The turning sensor head of a patrol robot is open at the top. It needs a lid that turns with it at 60 rpm. The datum is the head's axis, at the upper edge of its conical cover.

- The cone's upper edge has an outside radius of 105 mm. The lid should continue it, with a seam under 1 mm.
- Three ribs inside offer M4 threads, 120° apart. Their seats lie 93.5 mm from the axis and 10 mm above the datum, and face outward at 47° from the vertical.
- Three laser scanners look out from the cone just below, so the lid should stay low and have no upstanding parts.
- People may rest a hand on it, and dust should not collect.
- It comes off from above with one tool, for access to the wiring.
- White; 50 a year.

The lid's three seats and its rim all suit one sphere, so the shape is a plain spherical cap of 130.5 mm radius. It is 210 mm across and 53 mm high: low enough to stay out of the scanners' way, and curved enough to shed dust and stiffen a thin wall.

A cap like this draws easily from a one-sided tool. It is vacuum-formed in white ABS with a 2.5 mm wall, which needs no paint. At the rim the surface is still 36° short of upright, so it leaves the tool freely.

Three 4.5 mm holes are drilled square to the surface in a jig, 47° from the vertical. Each screw then pulls the wall flat onto its rib, with no wedge under the head. The holes lie about 11 mm above the rim, measured upright, which leaves sound material below them. The rim is cut level, and a seam of 0.4 mm remains above the cone.

CAD program (build123d, mm):

```python
"""Dome. Its z counts from the floor: the cone's upper edge, the brief's datum, is at z = 1241.6, and the lid's rim at z = 1242."""

from build123d import *

HEIGHT = 1295
DOME_Z = 1242
DOME_R = 105
TURRET_WALL = 2.5
POD_TILTS = {0: 60, 120: 75, 240: 45}
DOME_SCREW_TILT = 47
DOME_SPHERE = (DOME_R ** 2 + (HEIGHT - DOME_Z) ** 2) / (2 * (HEIGHT - DOME_Z))
CLEAR = {3: 3.4, 4: 4.5, 5: 5.5, 6: 6.6, 8: 9}


def dome_screws(out=0):
    return [Pos(0, 0, HEIGHT - DOME_SPHERE) * Rot(0, 0, angle + 60) * Rot(0, DOME_SCREW_TILT, 0) * Pos(0, 0, DOME_SPHERE + out) for angle in POD_TILTS]


with BuildPart() as dome:
    with Locations((0, 0, HEIGHT - DOME_SPHERE)):
        Sphere(DOME_SPHERE)
        Sphere(DOME_SPHERE - TURRET_WALL, mode=Mode.SUBTRACT)
    split(bisect_by=Plane.XY.offset(DOME_Z))
    with Locations(*dome_screws()):
        Hole(CLEAR[4] / 2, 5)

result = dome.part
```
